A pressure gauge's linkage and gears have play that would show on the dial. We want a spring on the pinion that holds it all to one side.

Datum is the pinion's axis. The inner end goes to a brass collet, 5.5 mm across, with a slit 0.4 mm wide and 1.25 mm deep. The outer end goes to a fixed brass pillar, 4 mm in diameter, 11 mm from the axis. Measured forward from the sector's front face, the collet lies at 0.7 to 2.7 mm and the movement's front plate at 3.5 mm.

Seen from the front, the pinion turns clockwise by up to 346 degrees from rest to its stop. The torque must oppose that: about 0.05 N mm at rest, and no more than 0.2 N mm at the stop. The coils may not touch. Dry air, -50 to 60 °C; 200,000 a year.

Nearly a full turn at a very low torque calls for a long, thin spiral. I use phosphor bronze strip, 0.1 × 0.6 mm, which is springy and solders to brass.

Eight turns at 0.95 mm pitch give about 355 mm of length. The section's second moment is 0.6 × 0.1³ / 12 = 0.00005 mm⁴. Fitted half a turn wound, the spring gives 110,000 × 0.00005 × 3.14 / 355 = 0.05 N mm at rest. At the stop it is wound by 526 degrees, or 9.18 rad, which gives 0.14 N mm. The stress there is 6 × 0.14 / (0.6 × 0.1²) = 140 MPa, which hard bronze takes.

The coils run outwards anticlockwise, so a clockwise pinion winds them up. A free coil that ends right at the pillar, with nine turns at 0.65 mm pitch and 340 mm of length, would touch before the stop. There the winding would have tightened its outermost coil from 8.7 mm radius to 1 / (1 / 8.7 + 9.18 / 340) = 7.0 mm, while its end stays at the pillar, 8.9 mm from the axis. Opposite the pillar it would come in to 2 × 7.0 - 8.9 = 5.1 mm from the axis. Winding alone would leave the outer coils about 0.3 mm apart, but the pillar's pull would shift each by some 0.4 mm against the next, so with the strip's thickness they would lack some 0.2 mm of room.

So the free coil is wider: it runs from 3.3 mm to 10.9 mm from the axis, and its hook is drawn in by 1.9 mm to the pillar on fitting. Winding alone would bring the outermost coil to 9.9 mm radius at rest and 8.5 mm at the stop, so the pillar, at 8.9 mm, pulls it by about 1 mm at most, and the outer coils keep some 0.2 mm of room. The innermost half turn tightens from 3.5 mm to 3.2 mm radius at the stop, and comes in to 2 × 3.2 - 3.3 = 3.1 mm from the axis, clear of the collet. That these coils stay apart from rest to the stop is to be tested.

A 0.8 mm tang is soldered into the collet's slit, a half-round hook to the pillar.

The model, in OpenSCAD, shows the spring free, before fitting:

```openscad
// Hairspring. Rising pressure winds it tighter; it is fitted with half a turn of preload.
// Drawn free: on fitting, the hook is drawn in to the pillar, 11 mm from the axis.
// Seen from the front. The origin is on the pinion's axis, at the middle of the strip's width,
// 2.1 mm forward of the sector's front face.

$fn = 180;

RUN = 0.04;
PILLAR_D = 4;
COLLET_D = 5.5;
HAIR_T = 0.1;
HAIR_WIDTH = 0.6;
HAIR_PITCH = 0.95;
HAIR_HALF_TURNS = 16;
TANG_L = 0.8;
TANG_R = 0.5;
HAIR_EYE_R = (PILLAR_D + RUN + HAIR_T) / 2;
HAIR_EYE_ARC = 180;
HAIR_START_R = COLLET_D / 2 + TANG_R;
HAIR_RADII = [for (n = [0 : HAIR_HALF_TURNS - 1]) HAIR_START_R + (n + 0.5) * HAIR_PITCH / 2];
HAIR_EYE = [-HAIR_START_R - HAIR_HALF_TURNS * HAIR_PITCH / 2 - HAIR_EYE_R, 0];  // the free hook's centre
TANG = [TANG_L - COLLET_D / 2, TANG_R];

// Points of an arc, without its first one, which ends the piece before.
function arc(centre, r, start, sweep) =
    let (steps = ceil($fn * abs(sweep) / 360))
    [for (i = [1 : steps])
        let (a = start + sweep * i / steps)
        centre + r * [cos(a), sin(a)]];

// Half turns start on the -x side and the +x side by turns, each centred a little beyond the axis.
function half_turn_x(n) = (n % 2 == 0 ? 1 : -1) * HAIR_PITCH / 4;

// One face of the strip, d outward from the middle of the coil.
function face(d) = concat(
    [TANG + [0, d], TANG + [-TANG_L, d]],
    arc(TANG - [TANG_L, TANG_R], TANG_R + d, 90, 90),
    [for (n = [0 : len(HAIR_RADII) - 1])
        each arc([half_turn_x(n), 0], HAIR_RADII[n] + d, n % 2 == 0 ? 180 : 0, 180)],
    arc(HAIR_EYE, HAIR_EYE_R - d, 0, -HAIR_EYE_ARC)
);

function reversed(points) = [for (i = [len(points) - 1 : -1 : 0]) points[i]];

module spring() {
    linear_extrude(height = HAIR_WIDTH, center = true)
        polygon(concat(face(HAIR_T / 2), reversed(face(-HAIR_T / 2))));
}

spring();
```
